- Long member of the welded floor frame under a spray washing cabinet, one on the left and one on the right.
- Datum: rear face of the frame's front cross member, at the underside of the frame.
- It fills the 1,750 mm between the front and rear cross members, which are 60 mm high.
- Two more cross members, 40 mm wide and 60 mm high, butt against its inner face, centred 480 and 1,460 mm from the datum.
- The cabinet's 2 mm side wall is welded to its outer face, down to the underside.
- Plates for the levelling feet are welded beside it, centred 25 mm from each end.
- Load: half of a 1,000 kg machine, 4.9 kN, spread along it.
- Hot alkaline drips and wet floors.
- 120 a year.

This is a beam on two feet 1,700 mm apart. Spread load gives 4,905 x 1.7 / 8 = 1,040 N·m. I choose 304 stainless box tube, 40 x 60 x 3 mm, set on edge: its section modulus is about 8,700 mm³, so the stress is 120 MPa, below the steel's yield of about 210 MPa. The welded side wall stiffens it further, but I don't count on that.

The 60 mm height brings it level with the cross members above and below, and its flat sides take the wall and the butted members without any fitting. Both ends are sawn square to 1,750 mm and closed by the front and rear members. There are no holes, so no water gets in. It is passivated with the finished weldment.

The part in CadQuery (millimetres):

```python
"""Base side. z runs rearward from the front cross member and y is up; the origin is mid-section, 30 above the underside."""

import cadquery as cq

LENGTH = 1830
BASE_TUBE = (40, 60, 3)
BASE_W = BASE_TUBE[0]


def box_tube(w, h, wall, length):
    outer = cq.Workplane("XY").rect(w, h).extrude(length).edges("|Z").fillet(1.5 * wall)
    inner = (
        cq.Workplane("XY")
        .rect(w - 2 * wall, h - 2 * wall)
        .extrude(length)
        .edges("|Z")
        .fillet(0.5 * wall)
    )
    return outer.cut(inner)


length = LENGTH - 2 * BASE_W

result = box_tube(*BASE_TUBE, length)
```
